Two thin wheels in a clock's train are each carried on a slim steel arbor, and need a hub that holds them true. One hub is to serve both: 100 a year.

Distances run forward from the end face of the pinion that is cut on the arbor.

- The arbor's seat is 3.03 mm across and 5.3 mm long. The pinion behind it is 4.6 or 5 mm across.
- The wheel has a 5 mm bore, is 2 mm thick, and its rear face stands at 3 mm. Its solid centre is 9 mm across on the smaller wheel.
- The torque is at most 1.4 N·mm.
- The wheel must run flat and never work loose; it is not taken off again.
- The clock stands in a dry room and runs without a break.

A 2 mm wheel pressed straight on a 3 mm arbor has too short a seat to stay square. The collet gives it a face to lie on and 5.3 mm of bore.

The flange is 3 mm thick, so the collet only has to be pushed against the pinion to put the wheel in its place. It is 7.5 mm across, inside the wheel's 9 mm centre, and its face holds the wheel flat. The wheel presses on a 5.03 mm seat, turned 2.45 mm long, and the 0.45 mm that stands through is riveted down to a head 5.8 mm across and 0.3 mm thick. The bore is 3.00 mm, a press of 0.03 mm on the arbor, which is ample for 1.4 N·mm.

Riveting decides the material: brass C260 spreads without cracking, where leaded brass may split. The collet is turned and bored at one chucking, so that seat and bore are concentric.

CAD program (CadQuery, mm):

```python
"""Wheel collet, drawn as riveted; z runs forward from the wheel's rear face, 3 mm in front of the pinion's end face."""

import cadquery as cq

TIGHT = 0.03

WHEEL_T = 2
ARBOR = 3
FLANGE, RIVET = 3, 0.3  # wheel collets


def wheel_collet(bore):
    return (
        cq.Workplane("XY", origin=(0, 0, -FLANGE))
        .circle((bore + 4.5) / 2)
        .extrude(FLANGE)
        .faces(">Z")
        .workplane()
        .circle((bore + 2 + TIGHT) / 2)
        .extrude(WHEEL_T)
        .faces(">Z")
        .workplane()
        .circle((bore + 2.8) / 2)
        .extrude(RIVET)
        .faces(">Z")
        .workplane()
        .hole(bore)
    )


result = wheel_collet(ARBOR)
```
